Two of these fix a wastegate actuator to its 5 mm bracket, so 200,000 are needed a year. Each passes through 6.1 mm holes in two stacked mild steel sheets, 1.5 mm inside and 1 mm outside, and takes an M6 nut and washer beyond the bracket, driven to 8 N·m with no way to hold the inner end. Inside the housing there is room for 10.5 mm across and 2 mm above the sheets, and the outside sees road salt.

Nothing can hold the inner end, so the stud has to lock itself. Its neck is serrated to 6.35 mm over the crests and pressed into the 6.1 mm holes. After a 0.3 mm lead-in it bites over 2.2 mm, through both sheets. Whether that holds the full torque is to be tested.

At 8 N·m the pull is about 6.7 kN, or 330 MPa on the thread's 20.1 mm², so I use 23MnB4 hardened to class 8.8. The round head is 9.5 mm across and 1.8 mm high, inside the room given. Its bearing ring of about 42 mm² presses the sheet at 160 MPa.

The shank stands out 14 mm: 5 for the bracket, 1.6 for a washer, 5.2 for the nut, and the rest for the chamfered tip and a little spare thread. At this number cold heading forms head and serrations without cutting, and the thread is rolled. Zinc plating covers it.

CAD program (FreeCAD, mm):

```python
"""Stud. The serrated neck bites into both sheets; the head is small, to fit the room inside the housing.
Z = 0 is the outer face of the outer sheet; the thread points to -Z."""

import math

import FreeCAD as App
import Part
from FreeCAD import Vector

SHELL_T = 1
STUD_D = 6
STUD_L = 14
TIP_CHAMFER = 0.7
HEAD_D, HEAD_H, HEAD_EDGE = 9.5, 1.8, 0.3
SERRATION_D = 6.35
SERRATION_LEAD = 0.3
NECK_FILLET = 0.2
PLATE_T = 1.5
PLATE_TOP = SHELL_T + PLATE_T
HEAD_TOP = PLATE_TOP + HEAD_H

COS45 = math.sqrt(0.5)

shank = Part.makePolygon([
    Vector(0, 0, -STUD_L),
    Vector(STUD_D / 2 - TIP_CHAMFER, 0, -STUD_L),
    Vector(STUD_D / 2, 0, -STUD_L + TIP_CHAMFER),
    Vector(STUD_D / 2, 0, 0),
    Vector(SERRATION_D / 2, 0, SERRATION_LEAD),
    Vector(SERRATION_D / 2, 0, PLATE_TOP - NECK_FILLET),  # drawn plain over the crests
])
neck_fillet = Part.Arc(
    Vector(SERRATION_D / 2, 0, PLATE_TOP - NECK_FILLET),
    Vector(SERRATION_D / 2 + NECK_FILLET * (1 - COS45), 0, PLATE_TOP - NECK_FILLET * (1 - COS45)),
    Vector(SERRATION_D / 2 + NECK_FILLET, 0, PLATE_TOP),
).toShape()
head = Part.makePolygon([
    Vector(SERRATION_D / 2 + NECK_FILLET, 0, PLATE_TOP),
    Vector(HEAD_D / 2, 0, PLATE_TOP),
    Vector(HEAD_D / 2, 0, HEAD_TOP - HEAD_EDGE),
])
head_edge = Part.Arc(
    Vector(HEAD_D / 2, 0, HEAD_TOP - HEAD_EDGE),
    Vector(HEAD_D / 2 - HEAD_EDGE * (1 - COS45), 0, HEAD_TOP - HEAD_EDGE * (1 - COS45)),
    Vector(HEAD_D / 2 - HEAD_EDGE, 0, HEAD_TOP),
).toShape()
top_and_axis = Part.makePolygon([
    Vector(HEAD_D / 2 - HEAD_EDGE, 0, HEAD_TOP),
    Vector(0, 0, HEAD_TOP),
    Vector(0, 0, -STUD_L),
])

profile = Part.Wire(shank.Edges + [neck_fillet] + head.Edges + [head_edge] + top_and_axis.Edges)
stud = Part.Face(profile).revolve(Vector(0, 0, 0), Vector(0, 0, 1), 360)

result = stud
Part.show(result)
```
